Under the lid of a robot that works in rain lies a flat welded rim, 400 mm wide and 783 mm long, with an opening of 332 × 705 mm that begins 35 mm behind its front edge. The part wanted here seals lid to rim against water jets. Twelve M5 screws hold the 3 mm lid: five along each side, 182 mm from the middle and 20, 203, 393, 583 and 761 mm behind the rim's front edge, so up to 190 mm apart, and two more at the rear, 80 mm from the middle and also 761 mm behind that edge. Their heads have no seals, and they end in blind nuts in the rim. The front has none between its corners, but there the lid's edge is folded down and stiff. At every screw a steel spacer 10 mm across holds the gap at 2 mm. The lid comes off for battery service. Annual need: 120.

With screws 190 mm apart, and 364 mm across the front, the seal has to be soft, or the lid would arch between them. I take closed-cell EPDM foam, 3 mm thick. The spacers stop it at 2 mm, a squeeze of a third, whatever torque the screws get, so it recovers after each service.

It is one closed frame cut from sheet, since a joint at a corner would be the first place to leak. Its outer edge lies 3 mm inside the rim's, so the squeezed foam doesn't bulge out beyond it. The inner edge follows the opening with 15 mm corners and leaves the way to the battery free.

The band is 31 mm wide at the sides, which keeps 10 mm of foam outside each spacer and 11 mm inside it. The inner 11 mm are the actual barrier, since water can also creep in under the screws' heads and past the spacers. Holes of 9.6 mm hold the 10 mm spacers captive while the lid is off.

CAD program (FreeCAD, mm):

```python
"""Deck gasket. Its underside lies at z = 0 and its front points to -y; x = 0 is the rim's middle, and y = 0 lies 435 behind the rim's front edge."""

import FreeCAD as App
import Part
from FreeCAD import Vector

FOAM_T = 3
LIMITER_D = 10
LIMITER_HOLE = LIMITER_D - 0.4  # the foam keeps it captive
HULL_HALF = 200
HULL_FRONT = -435
DECK_REAR = 348
RIM_OPENING = (166, -400, 305)  # half width, front, rear
DECK_SCREWS = [(s * 182, y) for s in (-1, 1) for y in (-415, -232, -42, 148, 326)] + [(-80, 326), (80, 326)]


def holes(d, points):
    return [Part.makeCylinder(d / 2, t, Vector(x, y, 0)) for x, y in points]


def window(x0, x1, y0, y1, r):
    box = Part.makeBox(x1 - x0, y1 - y0, t, Vector(x0, y0, 0))
    upright = [e for e in box.Edges if abs(e.CenterOfMass.z - t / 2) < 0.01]
    return box.makeFillet(r, upright)


margin = 3
hole = LIMITER_HOLE
t = FOAM_T

half, front, rear = RIM_OPENING
p = window(margin - HULL_HALF, HULL_HALF - margin, HULL_FRONT + margin, DECK_REAR - 0.2 - margin, 2)
p = p.cut(window(-half, half, front, rear, 15))
p = p.cut(holes(hole, DECK_SCREWS))

result = p
Part.show(result)
```
